- Holds a servo motor in line with a ball screw; one for each of two axes, 40 a year.
- Datum: the flat base; the screw's axis is 32 mm above it.
- Motor: 60 mm square flange, 50 mm pilot 3 mm deep, four M5 screws on a 70 mm circle, put in from the motor's side. Flange 7 mm thick, screws 16 mm long.
- The shaft passes through toward a 29 mm coupling, which begins 4 mm beyond the plate's place.
- Base: M5 threads 42 mm and 6 mm dowels 33 mm to each side of the axis, all on one line across it. Dowels stand 6.5 mm proud; screws are driven from above.
- Load: 1.9 Nm peak torque, 0.85 kg motor overhanging by 80 mm.
- One of the two travels at 300 mm/s.

Alignment decides this part; the load is small. 1.9 Nm over bolts 84 mm apart is only 23 N a side. The pilot bore and the outline are therefore milled in one set-up, and dowel holes in the foot put the bore over the screw's line.

The bore is 50.04 mm, a close fit for the pilot, with a 0.5 mm lead-in. It leaves 7 mm of metal below, above and at the sides of a 64 mm wide head.

The foot widens to 96 mm so that the base screws can be driven past the head. Its shoulders are at axis height, with a 3.5 mm radius that a cutter leaves by itself.

At 12 mm thick, the plate takes 9 mm of each motor screw, and the 5.5 mm holes down through the foot keep 3.2 mm of wall on each side. Aluminium 6061, anodised, keeps it light on the moving axis.

The part in build123d (millimetres):

```python
"""Motor plate."""

import math
from build123d import *

CLEAR = {3: 3.4, 4: 4.5, 5: 5.5, 6: 6.6, 8: 9}  # clearance holes
DOWEL_SLIP = 6.03
LEAD_IN = 0.5
AXIS_H = 32
MOTOR_PLATE_T = 12
SHOULDER_R = 3.5
MOTOR_PLATE_W, MOTOR_PLATE_TOP, MOTOR_BOLT, MOTOR_DOWEL = (96, 64), 64, 42, 33
MOTOR_PILOT = 50
MOTOR_PCD = 70
MOTOR_SEAT = MOTOR_PILOT + 0.04
MOTOR_HOLES = [(a * MOTOR_PCD / 2 * math.cos(math.pi / 4), b * MOTOR_PCD / 2 * math.cos(math.pi / 4)) for a in (-1, 1) for b in (-1, 1)]
X, Y, Z = Vector(1, 0, 0), Vector(0, 1, 0), Vector(0, 0, 1)
STANDING = (Align.CENTER, Align.CENTER, Align.MIN)
CUT = Mode.SUBTRACT
SIDES = (-1, 1)


def facing(point, way, along=None):
    """A place at the point, with its z along the way."""
    way = Vector(way)
    return Location(Plane(origin=point, x_dir=along or (Y if abs(way.X) > 0.9 else X), z_dir=way))


def rods(d, points, way, length, mode=Mode.ADD):
    with Locations(*[facing(p, way) for p in points]):
        Cylinder(d / 2, length, align=STANDING, mode=mode)


def holes(d, points, way, depth):
    rods(d, points, way, depth, CUT)


def cones(d0, d1, points, way, depth):
    with Locations(*[facing(p, way) for p in points]):
        Cone(d0 / 2, d1 / 2, depth, align=STANDING, mode=CUT)


DOWEL_OUT = 6


def dowel_holes(points, way):
    holes(DOWEL_SLIP, points, way, DOWEL_OUT + 2)
    holes(5.8, points, way, DOWEL_OUT + 3)


def seat(d, x, way, depth):
    """A bore on the screw's axis, with its lead-in."""
    holes(d, [(x, 0, AXIS_H)], way, depth)
    cones(d + 2 * LEAD_IN, d, [(x, 0, AXIS_H)], way, LEAD_IN)


def pedestal(widths, top, thickness, bolt, dowel):
    """A block on two shoulders, about x = 0."""
    wide, narrow = widths[0] / 2, widths[1] / 2
    with BuildSketch(Plane.YZ.offset(-thickness / 2)) as outline:
        Polygon((-wide, 0), (wide, 0), (wide, AXIS_H), (narrow, AXIS_H), (narrow, top), (-narrow, top), (-narrow, AXIS_H), (-wide, AXIS_H), align=None)
        fillet(outline.vertices().filter_by(lambda v: abs(v.Y - AXIS_H) < 0.1 and abs(v.X) < wide - 1), SHOULDER_R)
    extrude(outline.sketch, thickness, dir=X)
    holes(CLEAR[5], [(0, s * bolt) for s in SIDES], Z, AXIS_H)
    dowel_holes([(0, s * dowel) for s in SIDES], Z)


with BuildPart() as plate:
    pedestal(MOTOR_PLATE_W, MOTOR_PLATE_TOP, MOTOR_PLATE_T, MOTOR_BOLT, MOTOR_DOWEL)
    seat(MOTOR_SEAT, MOTOR_PLATE_T / 2, -X, MOTOR_PLATE_T)
    holes(5, [(-MOTOR_PLATE_T / 2, t, AXIS_H + h) for t, h in MOTOR_HOLES], X, MOTOR_PLATE_T)

result = plate.part
```
